Folding propeller blades swing on bolts between a lower hub and an upper plate. The bolt must be fully tight, yet the blade must turn with a light, steady drag. Design the piece round the bolt that makes both possible.

- Bolt: M5, clamping with 4 kN.
- Blade eye: 6 mm thick, bored 8.24 mm, in filled nylon.
- Above and below the eye: one washer each, 1.6 mm thick, 8.4 mm bore.
- Under the lower washer: two disc springs face to face, 8.2 mm bore, each 0.9 mm high when free. They give the wanted 135 N when the pair is pressed to 1.25 mm.
- The blade pulls sideways with 2 kN at top speed.
- Rain and spray reach the joint; it is not greased.
- 7,200 a year.

The bolt needs a solid path from plate to hub that leaves the blade out of it. A plain sleeve gives that path, and its length alone sets the spring force.

Length: 1.25 + 1.6 + 6 + 1.6 = 10.45 mm. However hard the bolt is tightened, the springs stay at 1.25 mm and press with 135 N.

The outside is 8 mm, so the eye turns on it with 0.24 mm of play, and washers and springs are centred too. The bore is 5.1 mm, close to the bolt, so sideways pull shifts the sleeve little. The ring between has 29.8 mm² and carries the clamping force at 4,000 / 29.8 = 134 MPa.

Stainless 303 keeps a smooth running face for the nylon in the wet. The sleeve is drilled and parted from bright 8 mm bar, whose drawn surface serves as the bearing, then tumbled to take the burrs off its ends.

The part in CadQuery (millimetres):

```python
"""Blade sleeve."""

import cadquery as cq

SLEEVE_D = 8
BELL_TOP = 36
PROP_HUB_T = 8.5
ROOT_T = 6
WASHER_T = 1.6
DISC_GAP = 1.25
BLADE_SLEEVE_BORE = 5.1
PROP_HUB_TOP = BELL_TOP + PROP_HUB_T
BLADE_Z = PROP_HUB_TOP + DISC_GAP + WASHER_T + ROOT_T / 2
PROP_PLATE_Z = BLADE_Z + ROOT_T / 2 + WASHER_T

outer = SLEEVE_D
inner = BLADE_SLEEVE_BORE
thickness = PROP_PLATE_Z - PROP_HUB_TOP

result = cq.Workplane("XY").circle(outer / 2).circle(inner / 2).extrude(thickness)
```
